A robot's forearm is an open tub, and its drives need a housing. Distances are ahead of the elbow's axis; heights are from the tub's rim.

1. Foot: a rebate 2 mm deep, with a nose of 59.5 mm radius centred at 310.5, up to 130 wide, ending 55 behind. M4 threads at (319, ±46), (125, ±59), (-50, ±20).
2. A panel's upper face lies at height 145.5, with M4 threads at (121, ±33) and (-9, ±25). Its fittings, between 108 ahead and 10 behind, stay open.
3. Tool shaft at 300: a guard ring snaps into a 38 mm hole, top face at 134.5. Below it a belt wheel of 26.6 mm radius reaches height 94.
4. Round that axis another belt, 39.4 mm radius, may rise to 1.8 mm below the rim.
5. Plugs enter from behind, centred at height 104, over 34 x 36 mm. The sheet that carries their sockets, its outer face 24.4 behind, shuts off the drives there.
6. Indoors; hand loads only.
7. 1,000 a year.

At 1,000 a year a mould pays for a shape with a turret, a snap seat and several openings, each of which would be trimming work on a formed sheet. The material is ABS with a 2.5 mm wall. The sides lean in by 2°, so cavity and core part vertically, and only the rear window needs a slide.

The roof is flat at 148 mm, resting on the panel, and slopes down by 22° toward the nose. There it would cut into the belt wheel, so a turret of 33 mm radius rises round the shaft, with about 5 mm between its inner wall and the belt. A narrower step above it holds the ring.

The foot is a 2 mm flange with 0.4 mm of play in the rebate. The lower belt can rise 0.2 mm higher than the flange's underside, so a relief 1 mm deep there leaves 0.8 mm. The rear window is 40 x 42 mm, which leaves 3 mm on each side of the plugs; fingers grip them outside it.

The part in CadQuery (millimetres):

```python
"""Cover. The origin lies on the elbow's axis at the tub's rim, and ahead is -x.

RIM_Z, DECK_LEVEL, TOP_Z, SHELF_Z, DSUB_Z and ETHERNET_Z count from the tub's underside, 40 mm below the rim.
"""

import math
import cadquery as cq

FOREARM_REACH = 300
DRAFT = 1
SHEET = 1.9  # 14 gauge
CLEARANCE = {3: 3.4, 4: 4.5, 5: 5.5, 6: 6.6, 8: 9}  # ISO 273
SHAFT_X = -FOREARM_REACH
RIM_Z = 40
NOSE = (-373, 62.5)  # its tip and radius
FOREARM_SIDE = [(-55, 68.4, 150), (39, 40.3, 10), (43.5, 28.5, 3), (58, 28.5, 8.5)]  # x, y, corner radius
DECK_LEVEL, REBATE_RIM = 38, 3  # floor of the rebate for the cover, and width of the rim left outside it
COVER_SCREWS = [(x, side * y) for x, y in ((-319, 46), (-125, 59), (50, 20)) for side in (1, -1)]
COVER_WALL, COVER_H, COVER_DRAFT, COVER_REAR_LEAN = 2.5, 148, 2, 9
COVER_PLAN = [(-361.5, 39, 39), (-308, 39, 2), (-307, 52.5, 8.5), (-137, 59.8, 8.5), (-130.5, 53, 1), (-56, 55.5, 150), (42, 29.5, 12)]
KNEE_X, ROOF_SLOPE, KNEE_R = -183, 22, 90
ROOF_NOSE, ROOF_SIDE = (-186, 32), (250, 51, 0)  # plan of the sloping roof inside its bevel, from the knee
BEVEL_ANGLE, COVER_EDGE = 42, 3
TURRET, TURRET_DRAFT = [(33, 119), (22.3, 134.5)], 3  # radius and height of its two steps
RING_D = 38
BELT_RELIEF = (40.5, 1)  # under the foot, over the roll belt
OPENING_PLAN = [(-115, 42, 5), (-53, 42, 135), (21, 23, 4)]
TOP_SCREWS = [(x, side * y) for x, y in ((-121, 33), (9, 25)) for side in (1, -1)]
EAR_R = 5.5
COVER_FLANGE_T = RIM_Z - DECK_LEVEL
COVER_PLAY = 0.4
PLUG_WINDOW, COVER_HOLE = (40, 42), 5.2
TOP_Z = RIM_Z + COVER_H - COVER_WALL
TAB_X = 22.5
DSUB_DROP = 30
ETHERNET_DROP = 50


def tan(degrees):
    return math.tan(math.radians(degrees))


def grid(dx, dy, x=0):
    return [(x + a * dx / 2, b * dy / 2) for a, b in ((-1, -1), (1, -1), (1, 1), (-1, 1))]


def both_sides(half):
    """A symmetric plan from the corners of one side."""
    return [(x, -y, r) for x, y, r in half] + [(x, y, r) for x, y, r in half[::-1] if y]


def inset(corners, by):
    """The corners (x, y, radius) of an anticlockwise plan, moved inward."""
    moved = []
    for before, (x, y, r), after in zip(corners[-1:] + corners[:-1], corners, corners[1:] + corners[:1]):
        u = cq.Vector(x - before[0], y - before[1]).normalized()
        v = cq.Vector(after[0] - x, after[1] - y).normalized()
        shift = cq.Vector(-u.y - v.y, u.x + v.x) * (by / (1 + u.dot(v)))
        moved.append((x + shift.x, y + shift.y, max(r - math.copysign(1, u.cross(v).z) * by, 0.5) if r else 0))
    return moved


def corner_arcs(corners):
    """Start, middle and end of the arc at each corner."""
    arcs = []
    for before, (x, y, r), after in zip(corners[-1:] + corners[:-1], corners, corners[1:] + corners[:1]):
        p = cq.Vector(x, y)
        u = cq.Vector(before[0] - x, before[1] - y).normalized()
        v = cq.Vector(after[0] - x, after[1] - y).normalized()
        half = u.getAngle(v) / 2
        arcs.append((p + u * (r / math.tan(half)), p + (u + v).normalized() * (r / math.sin(half) - r), p + v * (r / math.tan(half))))
    return arcs


def outline(corners, plane="XY", origin=(0, 0, 0)):
    """A closed wire from corners (x, y, radius)."""
    arcs = corner_arcs(corners)
    path = cq.Workplane(plane, origin=origin).moveTo(arcs[0][0].x, arcs[0][0].y)
    for (start, middle, end), (following, _, _) in zip(arcs, arcs[1:] + arcs[:1]):
        if (start - end).Length > 1e-6:
            path = path.threePointArc((middle.x, middle.y), (end.x, end.y))
        if (end - following).Length > 1e-6:
            path = path.lineTo(following.x, following.y)
    return path.close()


def lofted(lower, z0, upper, z1):
    return cq.Solid.makeLoft([outline(plan, origin=(0, 0, z)).val() for plan, z in ((lower, z0), (upper, z1))], True)


def drafted(corners, z0, z1, draft):
    """A plan at z0, drawn up or down to z1, narrowing by the draft."""
    return lofted(corners, z0, inset(corners, abs(z1 - z0) * tan(draft)), z1)


def rounded_box(w, h, r, x=0, y=0):
    return [(x + u, y + v, r) for u, v in grid(w, h)]


def round_nosed(tip, r, side):
    """A symmetric plan whose round nose runs tangent into the corners of one side."""
    x, y = side[0][0] - tip - r, side[0][1]
    lean = math.atan2(y, x) - math.asin(r / math.hypot(x, y))
    return both_sides([(tip, r * math.tan(math.pi / 4 - lean / 2), r), *side])


def turned(*profile):
    """A solid about z from corners (r, z) or (r, z, radius)."""
    return outline([(*corner, 0)[:3] for corner in profile], "XZ").revolve(360, (0, 0, 0), (0, 1, 0))


def creases(body, above):
    """The edges above a height at which two faces meet at an angle."""
    faces = [(face, face.Edges()) for face in body.faces().vals()]

    def is_crease(edge):
        middle = edge.positionAt(0.5)
        if middle.z <= above:
            return False
        normals = [face.normalAt(middle) for face, edges in faces if any(edge.isSame(e) for e in edges)]
        return len(normals) > 1 and math.degrees(normals[0].getAngle(normals[1])) > 3

    return body.edges().filter(is_crease)


FOREARM_PLAN = round_nosed(*NOSE, FOREARM_SIDE)
REBATE_PLAN = inset(FOREARM_PLAN, REBATE_RIM)
SHELF_Z = TOP_Z - SHEET
DSUB_Z, ETHERNET_Z = SHELF_Z - DSUB_DROP, SHELF_Z - ETHERNET_DROP


def cover_plan(z, wall=0):
    """The cover's plan at a height; its rear leans in further than its sides."""
    (x0, y0, _), (x1, y1, r) = COVER_PLAN[-2:]
    lean = COVER_REAR_LEAN * z / COVER_H
    return inset(both_sides([*COVER_PLAN[:-1], (x1 - lean, y1 + lean * (y0 - y1) / (x1 - x0), r)]), wall + z * tan(COVER_DRAFT))


def cover_body(wall=0):
    """The cover's outer body or, with a wall, the room inside it."""
    foot, front, rear = -COVER_FLANGE_T - wall, COVER_PLAN[0][0] - 10, COVER_PLAN[-1][0] + 10
    slope = cq.Location((KNEE_X, 0, COVER_H), (0, 1, 0), -ROOF_SLOPE)
    roof = inset(round_nosed(*ROOF_NOSE, [ROOF_SIDE]), wall / math.cos(math.radians(BEVEL_ANGLE)) + tan(BEVEL_ANGLE))
    (r0, z0), (r1, z1) = [(r - wall, z - wall) for r, z in TURRET]
    # flat roof, sloping to the nose
    side_view = inset(
        [
            (front, -RIM_Z, 0),
            (rear, -RIM_Z, 0),
            (rear, COVER_H, 0),
            (KNEE_X, COVER_H, KNEE_R),
            (front, COVER_H - (KNEE_X - front) * tan(ROOF_SLOPE), 0),
        ],
        wall,
    )
    body = (
        cq.Workplane(obj=lofted(cover_plan(foot, wall), foot, cover_plan(COVER_H + 1, wall), COVER_H + 1))
        .intersect(outline(side_view, "XZ", (0, 2 * RIM_Z, 0)).extrude(4 * RIM_Z))
        .intersect(cq.Workplane(obj=drafted(roof, 1, -2 * COVER_H, -BEVEL_ANGLE).moved(slope)))  # bevel round the slope
    )
    body = creases(body, 0).fillet(COVER_EDGE - wall)
    # turret round the shaft
    root = z0 - RIM_Z
    turret = turned(
        (0, root),
        (r0 + RIM_Z * tan(TURRET_DRAFT), root),
        (r0, z0, COVER_EDGE - wall),
        (r1 + (z1 - z0) * tan(DRAFT), z0, 1 + wall),
        (r1, z1, 0 if wall else 1),
        (0, z1),
    )
    body = body.union(turret.rotate((0, 0, 0), (0, 0, 1), 180).translate((SHAFT_X, 0, 0)))
    if not wall:
        body = creases(body, 0).fillet(COVER_EDGE)
    return body


def cover_foot_plan():
    return inset(REBATE_PLAN, COVER_PLAY)


def cover_openings():
    """What the outer half of the mould forms: the panel's opening, the turret's bore and the screw holes."""
    panel = (
        outline(both_sides(OPENING_PLAN), origin=(0, 0, COVER_H - COVER_WALL))
        .extrude(COVER_WALL)
        .pushPoints(TOP_SCREWS)
        .circle(EAR_R)
        .cutBlind(COVER_WALL)
        .pushPoints(TOP_SCREWS)
        .circle(CLEARANCE[4] / 2)
        .extrude(COVER_WALL)
    )
    bore = cq.Workplane(origin=(SHAFT_X, 0, TURRET[1][1])).circle(RING_D / 2).extrude(-COVER_WALL)
    screws = cq.Workplane().pushPoints(COVER_SCREWS).circle(COVER_HOLE / 2).extrude(-COVER_FLANGE_T)
    return panel.union(bore).union(screws)


def belt_relief():
    r, height = BELT_RELIEF
    return turned((0, 0), (r + height, 0), (r, height), (0, height)).translate((SHAFT_X, 0, -COVER_FLANGE_T))


def plug_window():
    window = drafted(rounded_box(*PLUG_WINDOW, 3, 0, (DSUB_Z + ETHERNET_Z) / 2 - RIM_Z), 0, 2 * RIM_Z, -DRAFT)
    return cq.Workplane(obj=window.moved(cq.Location(cq.Plane.named("YZ", (TAB_X, 0, 0)))))


cover = (
    cover_body()
    .union(outline(cover_foot_plan()).extrude(-COVER_FLANGE_T))  # foot flange
    .cut(cover_body(COVER_WALL))
    .cut(belt_relief())
    .cut(cover_openings())
    .cut(plug_window())
)

result = cover
```
